On one side of a robot's wrist, a single part has to do two jobs: be the journal on which the wrist swings, and hold the bearings of a drive shaft that runs through it. Distances are along the swing axis from the wrist's centre.

- Wrist body: seat at 40 mm in a recess 61 mm across, 38 mm bore with a 38 × 2 O-ring in a groove round its mouth, six M4 threads on a 50 mm circle, screws from outside.
- Fork leg: inner face at 50. It holds a ball bearing 40 × 62 × 12, from 50 to 62.
- Shaft: 12 mm, in two ball bearings 12 × 24 × 6. A gear and shims end at 30; the shaft's collar, 15 mm across, begins at 66. A lip seal 12 × 19 × 3 must keep the wrist's grease from a belt outside.

The swing bearing carries about 0.4 kN. The belt pulls the shaft with up to 130 N at 92 mm. Make 400 a year.

Every working surface is round and on one axis, so it is turned from 6061-T6 bar, and the bolt circle follows. The loads are low enough for aluminium, and it saves weight at the wrist.

It runs from 30 to 66 mm, the whole space between gear and collar. That puts the shaft's bearings at its two ends, 30 mm apart between centres, which steadies the overhung belt pull. Between them the bore narrows to 19 mm. Its two shoulders locate the bearings' outer rings, and the same bore takes the lip seal.

Outside, a 37.94 mm spigot enters the wrist. The flange is 60 mm across and 9 mm thick and ends 1 mm short of the fork leg; the M4 heads are sunk 4.5 mm so they don't rub. A 44 mm step then touches only the swing bearing's inner ring. Its chamfer leaves a flat 43.2 mm across, and the ring's rounded corner reaches 41.2 to 42 mm, so they meet on at least 0.6 mm. A 42.4 mm step would stay clear of the screws' counterbores, but its flat would end at 41.6 mm and meet the ring on 0.2 mm at best. So the six counterbores are cut down through the step's edge to let the screw heads pass; at those cuts at least 0.3 mm of the seat is left. The journal is 40.01 mm, a light press fit, with 8 mm of metal over the shaft's outer bearing.

CAD program (build123d, mm):

```python
"""Bearing carrier."""

import math
from typing import NamedTuple
from build123d import *

EDGE = 0.5  # chamfer on turned edges
SNUG = 0.01  # a bearing's inner ring on its journal; each outer ring slides into an H7 seat
PITCH = {3: 0.5, 4: 0.7, 5: 0.8, 6: 1, 8: 1.25, 10: 1.5, 12: 1.75}
TAP_DRILL = {3: 2.5, 4: 3.3, 5: 4.2, 6: 5, 8: 6.8, 10: 8.5, 12: 10.2}
CLEAR = {3: 3.4, 4: 4.5, 5: 5.5, 6: 6.6, 8: 9, 10: 11, 12: 13.5}
DRILL_POINT = 140


def up(z, x=0, y=0):
    return Plane((x, y, z), (1, 0, 0), (0, 0, 1))


def polar(radius, angle):
    return radius * math.cos(math.radians(angle)), radius * math.sin(math.radians(angle))


def slip(d):
    """A spigot that slides into a bore of d."""
    return d - (0.06 if d < 100 else 0.1)


def ring(count, circle, first=None):
    """Evenly spaced points on a bolt circle; they straddle the x axis unless the first angle is given."""
    return [polar(circle / 2, (180 / count if first is None else first) + 360 * k / count) for k in range(count)]


class Holes(NamedTuple):
    """Like holes that enter a face. kind: drill and thread go through; tap, ream and spot are blind. sink: a counterbore's diameter and depth."""
    face: Plane
    points: list
    d: float
    depth: float
    kind: str = "drill"
    sink: tuple = ()
    rise: float = 0  # metal that may stand above the face

    def places(self, lift=0):
        return [self.face.location * Pos(x, y, lift) for x, y in self.points]

    def seats(self):
        return self.places(-self.sink[1] if self.sink else 0)

    def drilled(self):
        """Diameter and full-diameter depth of the drill."""
        if self.kind == "tap":
            return TAP_DRILL[self.d], self.depth + 2.5 * PITCH[self.d]
        if self.kind == "ream":
            return self.d - 0.2 if self.d < 13 else round(self.d) - 0.5, self.depth + 1.5
        return (TAP_DRILL[self.d] if self.kind == "thread" else self.d), self.depth

    def from_behind(self, wall):
        """The same holes, drilled from the other side of a wall."""
        face = Plane(self.face.origin - self.face.z_dir * wall, self.face.x_dir, -self.face.z_dir)
        return Holes(face, [(x, -y) for x, y in self.points], self.d, self.depth, self.kind)

    def spot_faces(self):
        return Holes(self.face, self.points, *self.sink, "spot")

    def threads(self):
        return [{"male": False, "d": self.d, "pitch": PITCH[self.d], "from": list(a.position), "to": list(b.position)}
                for a, b in zip(self.places(), self.places(-self.depth))]


class Round(NamedTuple):
    """A turned shape along z: (diameter, z at which it ends) for the outside and for the bore, from start upward."""
    start: float
    outside: list
    bore: list = []
    edge: float = EDGE

    def points(self):
        def stair(steps):
            return [(d / 2, z) for (d, top), low in zip(steps, [self.start] + [s[1] for s in steps]) for z in (low, top)]

        plain = stair(self.outside) + stair(self.bore or [(0, self.outside[-1][1])])[::-1]
        out = []
        for a, b, c in zip(plain[-1:] + plain, plain, plain[1:] + plain[:1]):
            u, v = Vector(*b) - Vector(*a), Vector(*c) - Vector(*b)
            if b[0] and self.edge and u.cross(v).Z > 0:
                cut = min(self.edge, 0.4 * u.length, 0.4 * v.length)
                out += [tuple(Vector(*b) - u.normalized() * cut)[:2], tuple(Vector(*b) + v.normalized() * cut)[:2]]
            else:
                out.append(b)
        return out


def outline(points, on=Plane.XY):
    """A polygon on a plane; a third number rounds that corner."""
    area = sum(a[0] * b[1] - a[1] * b[0] for a, b in zip(points, points[1:] + points[:1]))
    with BuildSketch() as s:
        Polygon(*[p[:2] for p in (points if area > 0 else points[::-1])], align=None)
        for x, y, radius in (p for p in points if len(p) > 2):
            fillet(s.vertices().sort_by_distance((x, y, 0))[0], radius)
    return on * s.sketch


def revolved(points, on=Plane.XY):
    with BuildPart() as p:
        revolve(outline(points, Plane.XZ), Axis.Z)
    return on.location * p.part


def turn(shape):
    revolve(outline(shape.points(), Plane.XZ), Axis.Z)


def drill(*groups):
    for g in groups:
        top, mouth = g.rise + 0.1, (g.sink or (g.d, 0))[0] / 2
        shape = [(0, top), (mouth, top)] + ([(mouth, -g.sink[1]), (g.d / 2, -g.sink[1])] if g.sink else []) + [(g.d / 2, -g.depth)]
        d, depth = g.drilled()
        if g.kind in ("tap", "ream"):
            shape += [(d / 2, -g.depth), (d / 2, -depth), (0, -depth - d / 2 / math.tan(math.radians(DRILL_POINT / 2)))]
        else:
            shape += [(0, -g.depth)]
        tool = revolved(shape)
        add([place * tool for place in g.places()], mode=Mode.SUBTRACT)


SMALL_BEARING = (12, 24, 6)
WRIST_BEARING = (40, 62, 12)
SHAFT_SEAL = (12, 19, 3)
FORK_GAP = 50
CARRIER_SEAT, CARRIER_FLANGE, CARRIER_SPIGOT, CARRIER_END, CARRIER_BOLTS = 40, 60, 38, 66, ring(6, 50)
MITRE_BACK = 28
SHIM = 2
BEARING_START = MITRE_BACK + SHIM
SHOULDER_BORE = SHAFT_SEAL[1]
SMALL_SEAT = SMALL_BEARING[1]
CARRIER = Round(BEARING_START, [(slip(CARRIER_SPIGOT), CARRIER_SEAT), (CARRIER_FLANGE, FORK_GAP - 1), (WRIST_BEARING[0] + 4, FORK_GAP), (WRIST_BEARING[0] + SNUG, CARRIER_END)],
                [(SMALL_SEAT, BEARING_START + SMALL_BEARING[2]), (SHOULDER_BORE, CARRIER_END - SMALL_BEARING[2]), (SMALL_SEAT, CARRIER_END)])
CARRIER_HOLES = Holes(up(FORK_GAP - 1), CARRIER_BOLTS, CLEAR[4], FORK_GAP - CARRIER_SEAT, sink=(7.4, 4.5), rise=1)  # the counterbores also cut the edge of the bearing's step


def turned_piece(shape, *holes):
    with BuildPart() as p:
        turn(shape)
        drill(*holes)
    return p.part


result = turned_piece(CARRIER, CARRIER_HOLES)
```
